Six nylon strings are pressed on a flat fingerboard by this pad, which lines the straight jaw of a capo.

Sizes are in mm along the jaw, from the tip of the pad's seat:
- The seat is straight along the jaw and 11 wide, with edges rounded at 0.6. Across, it falls 1.5° from the centre line to both sides, 0.14 at the edges, and so does the top of its rib.
- The seat ends in an inner corner at 67.4, rounded at R1.5. The side arm that rises there leans back over the seat, by about 15° over its first 5 mm.
- A rib on the seat's centre line, 8 wide and 0.7 high, runs from 3 to 67.5. There it sweeps up at R3.4 into a brace that leans 18° back over the seat.
- The pad is glued on, with 0.1 for the glue around the rib.
- The outer strings can lie anywhere from 2 to 54.
- Clamp force: 40 N in all, 100 N at worst.
- The strings differ in thickness by a few tenths, and all must ring.
- Sweat and skin grease; 50,000 a year.

The strings differ in thickness, so the pad must give locally while its face stays flat. EPDM rubber does that and stands sweat; how it lasts under skin grease is to be tested. At this volume it is compression moulded, with the flash on the sides, clear of the strings.

The pad is 5.7 mm thick and still 4.9 mm over the rib's groove. It fills the seat's 67.3 mm, and after the edges are rounded at R1 about 65 mm of the face is flat, more than the 2 to 54 mm that the strings use. At 10.5 mm wide it stays within the seat's 11 mm.

The groove copies the rib with 0.1 mm of play, so the rib locates the pad while the glue sets. The root end leans back 16° and is notched for the brace. The tip end leans out 10°, which carries the rounded edge 0.8 mm past the seat.

The model, in CadQuery:

```python
"""String pad."""

from math import radians, tan
import cadquery as cq

DRAFT = 1.5
CORE_R = 0.5
BOND_LINE = 0.1
END_LEAN = 10
INNER_R = 1.5
RIB_START, RIB_CORNER, RIB_LEAN, RIB_H, RIB_W, RIB_R = 3, 67.5, 18, 0.7, 8, 3.4
STRING_PAD_L, STRING_PAD_T, STRING_PAD_EDGE, STRING_PAD_LEAN = 67.3, 5.7, 1, 16
STRING_PAD_W = 10.5


def slope(angle):
    return tan(radians(angle))


def outline(corners):
    """A sketch from corners (x, y, radius)."""
    points = [corner[:2] for corner in corners]
    sketch = cq.Sketch().polygon(points + points[:1])
    for x, y, radius in corners:
        if radius:
            sketch = sketch.reset().vertices(cq.selectors.NearestToPointSelector((x, y, 0))).fillet(radius)
    return sketch.reset()


def drafted(sketch, width):
    """A slab with draft to both sides of the XY plane, where the cast rib parts; the pad's own mould parts elsewhere."""
    return (
        cq.Workplane("XY")
        .placeSketch(sketch)
        .extrude(width / 2, taper=DRAFT)
        .mirror("XY", union=True)
    )


def pad_rib(play=0):
    """The rib that keys the string pad and sweeps up to brace the corner; with play, its groove in the pad."""
    top, corner = RIB_H + play, RIB_CORNER - play
    side = outline([(RIB_START - RIB_H - play, -RIB_H, 0), (RIB_START - play, top, CORE_R), (corner, top, RIB_R),
                    (corner - STRING_PAD_T * slope(RIB_LEAN), top + STRING_PAD_T, 0),
                    (corner, top + STRING_PAD_T, 0), (corner, -RIB_H, 0)])
    return drafted(side, RIB_W + 2 * play)


tip, root = -STRING_PAD_T * slope(END_LEAN), STRING_PAD_L - STRING_PAD_T * slope(STRING_PAD_LEAN)
side = outline([(0, 0, 0), (STRING_PAD_L, 0, INNER_R), (root, STRING_PAD_T, 0), (tip, STRING_PAD_T, 0)])
pad = (
    cq.Workplane("XY")
    .placeSketch(side)
    .extrude(STRING_PAD_W / 2, both=True)
    .faces(">Y").edges().fillet(STRING_PAD_EDGE)
    .cut(pad_rib(BOND_LINE))
)

result = pad
```
